The battery of a small robot must stay put when the robot runs into its dock at full speed. That stop reaches 48 m/s² along x, so the 2.4 kg pack pushes with 115 N. Your piece lies under the pack and holds it in x.

The pack is 115 mm in x, 170 mm in y and 75 mm high, in a plastic case. With the centre of its footprint as datum, the floor offers M4 threads at (±18, ±103) mm. A 60 mm wide strap uses the same four threads; it goes over the pack, presses it down and holds it in y. Cables, a fuse and screw heads on the floor leave you x = ±66 mm and y = ±135 mm. The pack should lift straight out once the strap is off. 25 a year.

Only x is left to hold, so a floor with two upturned lips is enough, and the ends can stay open. That is one laser-cut blank of 2 mm 5052-H32 with two bends.

The lips are 25 mm high. If the pack leans on the very top of one, 115 N × 23 mm on a 170 mm width of 2 mm sheet gives 23 MPa, so thicker sheet would only add mass.

The bends have a 2 mm inside radius. I set the lips 120 mm apart inside, which leaves 116 mm of truly flat floor, and the 115 mm pack, set in the middle, stands clear of the radii by 0.5 mm at each side. It has 2.5 mm of air to each lip, which also lets it lift out easily; if the strap's grip gives in a hard stop, it slides 0.5 mm on the flat, then its lower edge climbs the bend, and that edge can rise by up to 2 mm before the pack meets the lip.

In y the tray runs to 226 mm, so that its four 4.5 mm holes lie 10 mm from the ends and the strap's feet clamp it with the same screws.

The model, in CadQuery:

```python
"""Battery tray."""

import cadquery as cq

THIN, THIN_R = 2, 2  # sheet and its inside bend radius
CLEAR = {2.5: 2.9, 3: 3.4, 4: 4.5, 5: 5.5}  # clearance holes
BATTERY_L = 115
TRAY_W = 226
TRAY_H = 25
STRAP_HOLES = [(x, y) for x in (-18, 18) for y in (-103, 103)]
UP = (True, True, False)

inside = 2 * (BATTERY_L / 2 + 0.5 + THIN_R)

channel = (
    cq.Workplane("XY", origin=(0, 0, THIN))
    .box(inside, TRAY_W, TRAY_H, centered=UP)
    .faces("<Z")
    .edges("|Y")
    .fillet(THIN_R)
)

tray = (
    cq.Workplane("XY")
    .box(inside + 2 * THIN, TRAY_W, TRAY_H, centered=UP)
    .faces("<Z")
    .edges("|Y")
    .fillet(THIN_R + THIN)
    .cut(channel)
    .faces("<Z")
    .workplane(origin=(0, 0, 0))
    .pushPoints(STRAP_HOLES)
    .hole(CLEAR[4])
)

result = tray
```
